The hollow spindle of a robot's upper arm turns at up to 150°/s, and this piece extends it rearward so that four cables with 22 mm plugs pass through the oil-filled gear case without getting wet. Measured rearward from the spindle's end face, the spindle has a 75 mm bore that begins there and runs 40 mm forward to a shoulder of 70 mm bore; a fixed lip seal for a 75 mm shaft lies from 52 to 62 mm behind the face, and a fixed hood has an 88 mm bore from 72 to 88 mm and narrows to 72 mm after that. The piece turns with the spindle, nothing but the seal's friction loads it, and 300 are made a year.

This tube is a seal's running surface first and a cable duct second. I turn it from C45 tube, harden it where the lip runs and grind it.

It is 126 mm long: 40 mm sit in the spindle and 86 mm stand out. That passes the seal and ends inside the hood, 2 mm before the hood narrows.

The outside is 75.08 mm, a press fit of 0.08 mm that needs no screw and keeps the oil out of the joint. Even if the spindle didn't give at all, the tube would see 0.08/75 × 205 GPa = 220 MPa, and a little more at its bore, which C45 bears.

The free end has a 20° lead-in, 2.25 mm deep and 6.2 mm long, so the lip slides on without folding over. It ends 80 mm from the face, well clear of the seal. The bore is 66 mm with 1 mm chamfers, and lets the plugs through one after another.

CAD program (build123d, mm):

```python
"""Arm cable tube. z runs forward along the spindle's axis; the spindle's end face lies at z = -210."""

import math
from typing import NamedTuple
from build123d import *

TUBE_FIT = 0.08
RAMP, SEAL_LEAD_INS = 20, (2.25, 3.5)  # DIN 3760: angle, and depths on shafts to 95 and over 130 mm
COVER_SEAL = (75, 95, 10)
CABLE_TUBE_4_SEAT, CABLE_TUBE_4_END = -170, -296


def outline(*corners, on=Plane.XZ):
    """A closed sketch through corners; a third number rounds that corner."""
    with BuildSketch(on) as sketch:
        with BuildLine():
            Polyline([c[:2] for c in corners], close=True)
        make_face()
        for c in corners:
            if len(c) > 2:
                fillet(sketch.vertices().sort_by_distance((*c[:2], 0))[0], c[2])
    return sketch.sketch


def machine(*features):
    for feature in features:
        add(feature.cut(), mode=Mode.SUBTRACT)


class Turned(NamedTuple):
    """Steps (diameter, end) along z from start, outside and inside; all outer corners are chamfered. ramps: depths of long lead-ins outside, by (step, its neighbour)."""
    start: float
    outside: list
    inside: list = ()
    edge: float = 0.5
    ramps: dict = {}

    def corner(self, steps, way, k, j):
        """Depth and length of a step's chamfer toward its neighbour."""
        if way > 0 and (k, j) in self.ramps:
            return self.ramps[k, j], self.ramps[k, j] / math.tan(math.radians(RAMP))
        size = min(self.edge, way * (steps[k][0] - steps[j][0]) / 2) if 0 <= j < len(steps) else self.edge
        return size, size

    def side(self, steps, way):
        points, z = [], self.start
        for k, (d, end) in enumerate(steps):
            (before, rise), (after, fall) = (self.corner(steps, way, k, j) for j in (k - 1, k + 1))
            points += [(d / 2 - way * before, z), (d / 2, z + rise)] if before > 0 else [(d / 2, z)]
            points += [(d / 2, end - fall), (d / 2 - way * after, end)] if after > 0 else [(d / 2, end)]
            z = end
        return [p for p, q in zip(points, [None, *points]) if q is None or math.dist(p, q) > 1e-6]

    def profile(self):
        inner = self.side(self.inside, -1) or [(0, self.start), (0, self.outside[-1][1])]
        return outline(*self.side(self.outside, 1), *inner[::-1])


def turned_piece(shape, *holes):
    with BuildPart() as piece:
        revolve(shape.profile())
        machine(*holes)
    return piece.part


ARM_CABLE_TUBE = Turned(CABLE_TUBE_4_END, [(COVER_SEAL[0] + TUBE_FIT, CABLE_TUBE_4_SEAT)], [(66, CABLE_TUBE_4_SEAT)], 1, {(0, -1): SEAL_LEAD_INS[0]})

result = turned_piece(ARM_CABLE_TUBE)
```
